Spacer for the fixed axle of a small track wheel; four go into each robot, so 12,000 a year. The axle is an M4 screw.

One spacer stands between the inner rings of two 684 bearings, which are 11 mm apart. The other fills the 11 mm from the second bearing to a washer on the chassis, and can be seen from outside.

A bearing's inner ring is 5.6 mm across its face, and its outer ring starts at 7.4 mm. The spacer must touch only the inner ring. It also has to pass a 7.6 mm hole in the wheel's hub.

The screw clamps the whole stack with up to 1.5 kN. Dry indoor use, with some handling during repairs.

Both gaps are 11 mm, so one plain tube serves in both places and cannot be mixed up. I turn it from 6061-T6 bar, face it to length and anodise it black, since one of the two shows.

The bore is 4.2 mm, an easy fit on the M4 screw. The outside is 7 mm, which passes the hub's hole with 0.3 mm all round. A 0.3 mm chamfer brings the end faces down to 6.4 mm, so they cover the inner ring and stay 0.5 mm clear of the outer one.

The clamp load rests on the ring between 4.2 and 5.6 mm, about 10.8 mm². At 1.5 kN that is 139 MPa, roughly half the alloy's yield strength. The bore has no chamfer, because it would take away some of that narrow contact.

CAD program (CadQuery, mm):

```python
"""Idler sleeve."""

import cadquery as cq

M4_HOLE = 4.2
EDGE = 0.3
SLEEVE_D = 7.0
SLEEVE_L = 11.0

r, bore = SLEEVE_D / 2, M4_HOLE / 2
sleeve = (
    cq.Workplane("XY")
    .circle(r)
    .circle(bore)
    .extrude(SLEEVE_L)
    .edges(cq.selectors.RadiusNthSelector(-1))
    .chamfer(EDGE)
)

result = sleeve
```
